The steel shell of a wire drum is live, with pulses of about 100 V, and its shaft is earthed. Two discs, one at each end, must carry the shell on the shaft and insulate it. With 60 machines a year that makes 120.

Measure from the inner shoulder outward. The shell has a counterbore of 146 mm, 23 mm deep, which ends on a shoulder of 144 mm bore. In the same plane the shaft steps from 28 mm down to a 25.06 mm seat, at least 28 mm long. Leave at least 2 mm of the shell's rim standing free, to throw the coolant off.

The drum runs at 1370 rpm and reverses every half minute or so. Peak torque is 5.6 N m for both discs together, and the shell weighs 6 kg. Everything is wet. No screws, please: they would bridge the insulation or upset the balance.

With screws ruled out, the disc must hold by its fits alone. That calls for an insulator that stays stiff under lasting pressure, where a soft plastic would creep and let go. I choose phenolic laminate, turned from a sawn round.

The rim is 146.09 mm, a press of 0.09 mm in the shell. The bore is 25 mm on the 25.06 mm seat. Peak torque puts 5600/12.5 = 448 N on the two bores, which is 448 / (2 x π x 25 x 20) = 0.14 MPa of shear. A light press carries that.

The disc is 20 mm thick. It stops on the shaft's shoulder and leaves 3 mm of the shell's rim free. The thickness also gives the press fits enough length to keep the shell square to the shaft. Between the shaft's 28 mm shoulder and the shell lie 58 mm of laminate, ample for 100 V even when wet.

Chamfers of 1 mm on the rim guide it into the shell, but leave almost nothing to bear on the shell's 1 mm shoulder, so the press fit holds it endways. Rim and bore must run true to each other, as their error becomes the drum's runout.

CAD program (FreeCAD, mm):

```python
"""Drum end. z points outward: the outer face is at z = 0, the inner shoulder at z = -20."""

import FreeCAD as App
import Part
from FreeCAD import Vector

DRUM_D = 160
DRUM_END_T = 20

# insulates the shell from the shaft
base = Vector(0, 0, -DRUM_END_T)
end = Part.makeCylinder((DRUM_D - 13.91) / 2, DRUM_END_T, base)

# both ends are chamfered
rims = [e for e in end.Edges if isinstance(e.Curve, Part.Circle)]
end = end.makeChamfer(1, rims)

end = end.cut(Part.makeCylinder(25 / 2, DRUM_END_T, base))

result = end
Part.show(result)
```
